- It joins the two halves of a toy's telescoping arm, and is the stop for the slide at both ends.
- The stack, from the far side: a 0.6 mm sheet with a 2.4 mm hole (its inner face is the datum), two sliding strips of 0.65 mm with slots 3.0 mm wide, then a 0.6 mm sheet with a 3.0 mm hole.
- The strips must still slide by hand after setting, with no adjustment.
- On the near side, folded lips leave an opening 4.6 mm wide for whatever shows there.
- It is inserted from the near side; a press reaches the far side.
- A child may yank the slide against its stop: take 90 N.
- 200,000 a year.

Setting a plain rivet would clamp the strips, so this one has a step. Its 2.9 mm shank is 2.15 mm long and stands on the far sheet's inner face. The sheets between add up to 1.9 mm, which leaves 0.25 mm of play whatever the press force.

The 2.3 mm tail passes through the far sheet. Its end is hollow, with a 1.7 mm bore, so it rolls over easily to 3.8 mm. The bore stops 0.4 mm short of the step. There the tail is solid, and a 90 N yank shears it at 90 / 4.15 = 22 MPa.

The head is 4.0 mm across. It overlaps the 3.0 mm hole by 0.5 mm all round and clears the lips by 0.3 mm at each side.

It is cold headed in C10C and nickel plated.

CAD program (FreeCAD, mm):

```python
"""Splice rivet."""

import FreeCAD as App
import Part
from FreeCAD import Vector

EDGE = 0.4
LEAD_IN = 0.3  # chamfer round the top of the head
SHEET = 0.6
SLIDE_PLAY = 0.25  # under the head, across both strips and the near sheet
SHANK_D = 2.9
RIVET_D = 2.3
RIVET_BORE = 1.7
ROLL_D, ROLL_H = 3.8, 0.45
SPLICE_HEAD_D, SPLICE_HEAD_H = 4, 0.6
HOLLOW_FLOOR = -0.4
STRIP_T = 0.65
SLEEVE_W = 2 * STRIP_T + SHEET + SLIDE_PLAY  # the shank's length, from the step to the head


def rolled_tail(step, floor, sheet=SHEET):
    """Half section of a hollow tail, from its floor on the axis to the step, rolled over the sheet that lies under that step."""
    under = step - sheet
    return [(0, floor), (RIVET_BORE / 2, floor), (RIVET_BORE / 2, under - ROLL_H), (ROLL_D / 2, under - ROLL_H), (ROLL_D / 2, under),
            (RIVET_D / 2, under), (RIVET_D / 2, step)]


def splice_rivet_body():
    """Half section from the step up to the axis. The far sheet is held against the step; both strips and the near sheet lie on the shank"""
    top = SLEEVE_W + SPLICE_HEAD_H
    return [(SHANK_D / 2, 0), (SHANK_D / 2, SLEEVE_W), (SPLICE_HEAD_D / 2, SLEEVE_W), (SPLICE_HEAD_D / 2, top - LEAD_IN), (SPLICE_HEAD_D / 2 - LEAD_IN, top), (0, top)]


body = splice_rivet_body()

section = [Vector(x, 0, z) for x, z in rolled_tail(0, HOLLOW_FLOOR) + body]
rivet = Part.Face(Part.makePolygon(section + section[:1])).revolve(Vector(0, 0, 0), Vector(0, 0, 1), 360)

bottom = min(p.z for p in section)
rims = [e for e in rivet.Edges if isinstance(e.Curve, Part.Circle) and abs(e.CenterOfMass.z - bottom) < 1e-4]
rivet = rivet.makeFillet(EDGE, rims)

result = rivet
Part.show(result)
```
